Two arms carry the dozer blade of a compact crane, and each swings through 32° on a greased steel pin of 49.75 mm. The arm's boss is 70 mm long with a 60 mm bore and a 90 mm outside. It sits between two lugs whose inner faces are 85 mm apart; shim rings of 62 mm outside diameter fill what is left. Design the bearing bush, two to a boss, one from each end. The blade's cylinder can load each boss with about 100 kN, and the blade also pushes sideways. Grease comes out of the pin at the middle of the boss. Mud and water are constant; 120 bushes are needed a year.

Slow swinging under high load, in dirt, with grease: that suits phosphor bronze, turned from bar. The bore is 50 mm. The outside is 60.06 mm, a light press into the boss.

Each bush reaches 34 mm in. Two of them leave a 2 mm gap at the middle of the 70 mm boss, just where the pin lets its grease out. The gap works as a ring groove and feeds both bushes, so neither needs a groove of its own. The pressure is 100,000 / (2 × 34 × 50) = 29 MPa.

A flange 4 mm thick and 78 mm across takes the side push and keeps the steel boss off the shims. With both flanges the boss measures 78 mm, which leaves 3.5 mm a side for shims. The leading end is tapered for pressing in, and the bore's edges are chamfered.

CAD program (CadQuery, mm):

```python
"""Blade bush."""

import cadquery as cq

BLADE_BOSS_L = 70
BLADE_FLANGE = 4

bore = 50
length = BLADE_BOSS_L / 2 - 1
flange = BLADE_FLANGE

r, R = bore / 2, bore / 2 + 5.03

result = (
    cq.Workplane("XZ")
    .polyline([
        (r + 1, -flange),
        (R + 9, -flange),
        (R + 9, 0),
        (R, 0),
        (R, length - 2),
        (R - 0.6, length),
        (r + 1, length),
        (r, length - 1),
        (r, 1 - flange),
    ])
    .close()
    .revolve(360, (0, 0), (0, 1))
)
```
